Design the stay that steadies a robot's camera mast against its torso frame and carries the cover behind the mast. Two identical stays sit at different heights; 200 are needed a year.

Datum: the mast's axis; y points rearward.

- The mast tube is 65 mm in diameter. A plastic ring between it and the stay needs a 72 mm hole in a plate 4 mm thick, and two M4 threads at x = ±41.5 mm. The ring's flange is 96 mm wide and lies on top.
- Frame: M4 screws from behind at x = ±45, y = -160, 17 mm below the plate's underside.
- Cover: its inner face is at y = 63, with M4 screws at x = ±18, also 17 mm below. Its side walls stand at least 61 mm from the middle, with rounded rear corners.
- Load: 250 N at the mast, in any level direction.
- Indoors.

The three interfaces lie in one level plane and two upright ones, so a single strip with two bends joins them. It is 4 mm aluminium 5052, which bends well: laser-cut, bent, then drilled and tapped in a jig.

The plate runs from y = -160 to 63, with a 28 mm drop at each end. It is 112 mm wide up to the mast, then narrows to 60 mm, so it clears the cover's rounded corners yet still backs the ring's 96 mm flange.

A sideways pull is the worst case. Its lever to the frame is 160 mm, so the two screws, 90 mm apart, each take 250 × 160/90 = 444 N. Over 19 mm of drop, and half the width of the bend, that is about 57 MPa, well below the sheet's yield.

The cover's screws go straight into threads in the rear drop, so it needs no bracket of its own.

CAD program (CadQuery, mm):

```python
"""Mast stay."""

import cadquery as cq

SIDES = (-1, 1)
WALL = 3
RIVET_FLANGE = 0.8
BACK_Y = -160
HOUSING_Y = 66
POST = 20
REAR_POST = (45, BACK_Y - WALL - RIVET_FLANGE - POST / 2)
STAY_Z = (356, 690)
STAY_T = 4
STAY_DROP = 17


def both(half):
    """A closed outline from its +x half."""
    return [*half, *((-x, y) for x, y in reversed(half))]


HOUSING_SCREWS = [(s * 18, z - STAY_DROP) for z in STAY_Z for s in SIDES]
STAY_BORE = 72
BUSH_SCREWS = [(s * 83 / 2, 0) for s in SIDES]


def make_mast_stay():
    """Ties the mast to the rear posts, and carries the mast housing."""
    front_y = HOUSING_Y - WALL
    bottom = -STAY_DROP - 11

    # Space between the two bent-down flanges
    inside = (
        cq.Workplane("XY", origin=(0, (BACK_Y + front_y) / 2, bottom))
        .box(120, front_y - BACK_Y - 2 * STAY_T, -bottom, centered=(True, True, False))
        .edges("|X and >Z")
        .fillet(STAY_T)
    )
    stay = (
        cq.Workplane("XY", origin=(0, 0, bottom))
        .polyline(both([(56, BACK_Y), (56, 0), (30, HOUSING_Y - 18), (30, front_y)]))
        .close()
        .extrude(STAY_T - bottom)
        .edges("|X and >Z")
        .fillet(2 * STAY_T)
        .cut(inside)
    )

    bore = cq.Workplane("XY").circle(STAY_BORE / 2).extrude(STAY_T)
    bush_holes = cq.Workplane("XY").pushPoints(BUSH_SCREWS).circle(4 / 2).extrude(STAY_T)
    post_holes = (
        cq.Workplane("XZ", origin=(0, BACK_Y, 0))
        .pushPoints([(s * REAR_POST[0], -STAY_DROP) for s in SIDES])
        .circle(5 / 2)
        .extrude(-STAY_T)
    )
    housing_holes = (
        cq.Workplane("XZ", origin=(0, HOUSING_Y, 0))
        .pushPoints([(s * HOUSING_SCREWS[1][0], -STAY_DROP) for s in SIDES])
        .circle(4 / 2)
        .extrude(10)
    )
    return stay.cut(bore).cut(bush_holes).cut(post_holes).cut(housing_holes)


result = make_mast_stay()
```
